Behind a robot's shoulder is a steel box full of cable plugs, closed by a sloping lid that comes off for service. The lid is 4 mm thick and weighs about 2.5 kg. Near its upper and lower ends it needs something firm to be screwed to; design that piece, the same for both ends.

It spans between the box's two side plates, whose inner faces are 104 mm either side of the centre line. The lid lies on it and has M8 clearance holes on the centre line and 85 to each side. The screws are 20 long. Their threads must outlast many openings, and their tips should not reach the cables behind. Shot and vibration, otherwise no load. 40 a year.

M8 threads that are opened often want depth, more than a folded edge of sheet would give. A solid bar has it: 25 x 25 square S235, sawn to 208 so that it fits between the side plates and is welded to them at its ends.

Three M8 holes go across it, at the centre and 85 to each side. Through the 4 mm lid a 20 mm screw enters 16, twice its diameter, and its tip stays 9 inside the bar, away from the cables. The holes are drilled right through, which makes tapping easy.

The square section gives the lid a flat face 25 wide and a wall of 8.5 on either side of each thread. With so little load, nothing else needs shaping.

CAD program (build123d, mm):

```python
"""Wedge bar."""

import math
from build123d import *

def grid(us, vs):
    return [(u, v) for u in us for v in vs]


def both(size):
    return (size, -size)


def at(origin, z, x=None):
    return Location(Plane(origin, z_dir=z, x_dir=x))


DOWN = (Align.CENTER, Align.CENTER, Align.MAX)
LUG = 25
SLED_TOP = 5076
WEDGE_X = 112
WEDGE_T = 8
WEDGE_NOSE = -25
SHOULDER_AT = (0, -385, 4445)
DROOP = 45
ARM = Pos(*SHOULDER_AT) * Rot(DROOP, 0, 0) * at((0, 0, 0), (-1, 0, 0), (0, -1, 0))
HOUSE_BACK = -320
FLANGE_T = 20
WEDGE_KNEE, WEDGE_HEEL = ((p.Y, p.Z) for p in ((ARM * Pos(HOUSE_BACK - FLANGE_T, y)).position for y in (140, -250)))
WEDGE_LID_L = math.dist(WEDGE_KNEE, (WEDGE_NOSE, SLED_TOP))
WEDGE_ROWS = (24, WEDGE_LID_L - 38)
WEDGE_LUGS = grid(both(WEDGE_X - WEDGE_T - LUG / 2), [WEDGE_LID_L / 2])
WEDGE_HOLES = grid((-85, 0, 85), WEDGE_ROWS) + WEDGE_LUGS


def holes(places, d, depth=None):
    """Through holes, or holes that go depth along -z of their places."""
    with Locations(*places):
        if depth:
            Cylinder(d / 2, depth, align=DOWN, mode=Mode.SUBTRACT)
        else:
            Hole(d / 2)


size = LUG
length = 2 * (WEDGE_X - WEDGE_T)
across = sorted({x for x, y in WEDGE_HOLES if y in WEDGE_ROWS})
ends = ()

with BuildPart() as bar:
    Box(size, size, length)
    if across:
        holes([at((0, 0, z), (0, 1, 0)) for z in across], 8)
    if ends:
        holes([at((0, 0, end * length / 2), (0, 0, end)) for end in ends], 12, 24)

result = bar.part
```
